A cable lug for 70 to 240 mm² has one bore for all conductors. A thin conductor would lie on its floor, out of reach of the clamping bolts. This part supports it.

- It goes into a round blind bore, 21.5 mm across and 48 mm deep, by hand and before the bolts are tightened.
- It carries aluminium conductors from 70 mm² (9.7 mm across) to 150 mm² (15 mm). Larger ones are fitted without it.
- The thinnest must lie within 1 mm of the bore's axis, and the thickest must still go in above the part.
- Two bolts press from above, 12 and 32 mm from the bore's mouth, with 10 to 13 kN each. The conductor must stay straight under both.
- It stays in the joint for good, between aluminium surfaces, and must conduct.

The same support is needed all along the bore, so one constant section does the job: an aluminium extrusion, sawn to 48 mm and tinned. At that length both bolts press on conductor that is carried from below.

The outside is the lower half of a 21.3 mm circle, 0.2 mm under the bore, so it slides in by hand. The floor is 6.2 mm thick. It puts the centre of a 9.7 mm conductor 0.3 mm above the axis.

Above the floor, 21.5 − 6.2 = 15.3 mm is left, just enough for the 15 mm conductor. The trough is 15.2 mm in diameter, to cradle that one too. The section stops at the bore's middle, which leaves the upper half free for the bolts. Its upper edges are rounded to 0.5 mm, so they do not cut strands.

The model, in OpenSCAD:

```openscad
// Centring insert. A cradle that carries a thin conductor on the lug's axis, all along the bore and under both bolts.

$fn = 96;

BORE_D = 21.5;
BORE_L = 48;

// under 70 to 150 mm2; left out for 185 and 240
INSERT_FLOOR = 6.2;
INSERT_TROUGH = 15.2;
INSERT_L = BORE_L;
INSERT_PLAY = 0.2;
INSERT_EDGE = 0.5;

module section() {
    // round the four edges along the top
    offset(r = INSERT_EDGE) offset(delta = -INSERT_EDGE)
        difference() {
            translate([0, -INSERT_PLAY / 2])
                circle(d = BORE_D - INSERT_PLAY);
            translate([0, INSERT_FLOOR + (INSERT_TROUGH - BORE_D) / 2])
                circle(d = INSERT_TROUGH);
            translate([-BORE_D / 2, 0])
                square(BORE_D);
        }
}

module insert() {
    translate([0, INSERT_L, 0])
        rotate([90, 0, 0])
            linear_extrude(height = INSERT_L)
                section();
}

insert();
```
